An abrasive belt runs over an idler wheel on an air slide. To make the belt track, the slide must tilt about its own long axis by up to 1° each way, and then stay clamped. Design what it tilts on. Lengths run along the slide.
- Slide body: 100 wide, flat-backed, from −25 to 230.
- Behind it: a 6 mm steel wall. Four M8 screws pass through the wall into the slide, at 0 and 200, 40 to each side of the middle.
- The gap between slide and wall may be 8 mm at most.
- The belt pulls with 480 N along the slide and up to 90 N across it, about 90 mm out from its back.
- Grinding dust; set by hand with the screws. Make 160 a year.

A ridge down the middle is enough: loosen the screws on one side, tighten the other, and the slide rocks. At 1° the slide's edge moves 50 × tan 1° = 0.9 mm, so 6 mm of height leaves plenty of gap and stays within the 8.

Most of the belt's pull acts along the ridge. The 90 N across it would rock the slide sideways, and the screws hold that with about 100 N each. The pull also tries to lift one end, with about 480 × 0.09 = 43 N m, or some 215 N at each pair of screws. The bar must therefore lie under both pairs. It is 240 long and passes each by 20.

A piece of 6 mm square S235 bar does all this, sawn to length and welded to the wall. The flat side sits steady for welding. There is nothing to machine, since the screws set the angle.

The model, in build123d:

```python
"""Rocker bar, along z from 0 to 240; z = 0 is its end at -20 in the brief. ROCKER_ENDS count from the idler's axle in its working place, at 160 in the brief."""

from functools import cache
from build123d import *

ROCKER = 6
ROCKER_ENDS = (-180, 60)


def outline(points, plane=Plane.XY, radii=0):
    """A polygon, with one corner radius or one for each corner."""
    radii = list(radii) if isinstance(radii, (list, tuple)) else [radii] * len(points)
    with BuildSketch() as sketch:
        Polygon(*points, align=None)
        for point, radius in zip(points, radii):
            if radius:
                fillet(sketch.vertices().sort_by_distance((*point, 0))[0], radius)
    face = sketch.face()
    return plane * (face if face.normal_at().Z > 0 else -face)


def plate(length, width, thickness, corner=0, middle=(0, 0)):
    spots = [(middle[0] + a * length / 2, middle[1] + b * width / 2) for a, b in ((-1, -1), (1, -1), (1, 1), (-1, 1))]
    extrude(outline(spots, radii=corner), thickness)


@cache
def make_rocker_bar():
    with BuildPart() as bar:
        plate(ROCKER, ROCKER, ROCKER_ENDS[1] - ROCKER_ENDS[0])
    return bar.part


result = make_rocker_bar()
```
